Under the floor of a window cleaning robot there is suction, and above it are motors and electronics. Where a drive's round boss passes through the floor, air and damp must not get by. Measure from the boss's axis.

- Floor: flat, with a hole 16.3 mm across.
- Boss: 16.1 mm across at its root.
- Drive housing: a flat face round the boss, held 1.0 mm above the floor by its own feet.
- The nearest feet are 6 mm across, on a radius of 23.1 mm.
- Pressure difference: 2,700 Pa, pulling downward.
- It must stay in place on the drive while that is lowered into the shell, and must not lift the drive off its feet.
- Each robot has two drives, which makes 100,000 a year.

The gap is set by the housing's feet, so the seal only has to fill it and must press lightly. Soft closed-cell foam does that, where a solid rubber ring could lift the drive. Open-cell foam won't do, because it still lets air and damp through when it is squeezed by only a third.

It is a flat ring, 1.5 mm thick, squeezed to 1.0 mm. A third of its thickness takes up unevenness in two moulded faces.

The bore is 17 mm, which clears the boss by about 0.45 mm and lies just outside the edge of the floor's hole, so no foam is dragged into it. The outside is 28 mm. That gives a 5.5 mm wide band against only 2,700 Pa, and leaves 6 mm to the nearest feet.

Such a ring is cut from self-adhesive sheet with a steel-rule die. The adhesive holds it on the drive until the screws close the gap.

The part in CadQuery (millimetres):

```python
"""Drive gasket."""

import cadquery as cq

GASKET_T, DRIVE_GASKET = 1.5, (17, 28)

gasket = (
    cq.Workplane("XY")
    .circle(DRIVE_GASKET[1] / 2)
    .circle(DRIVE_GASKET[0] / 2)
    .extrude(GASKET_T)
)

result = gasket
```
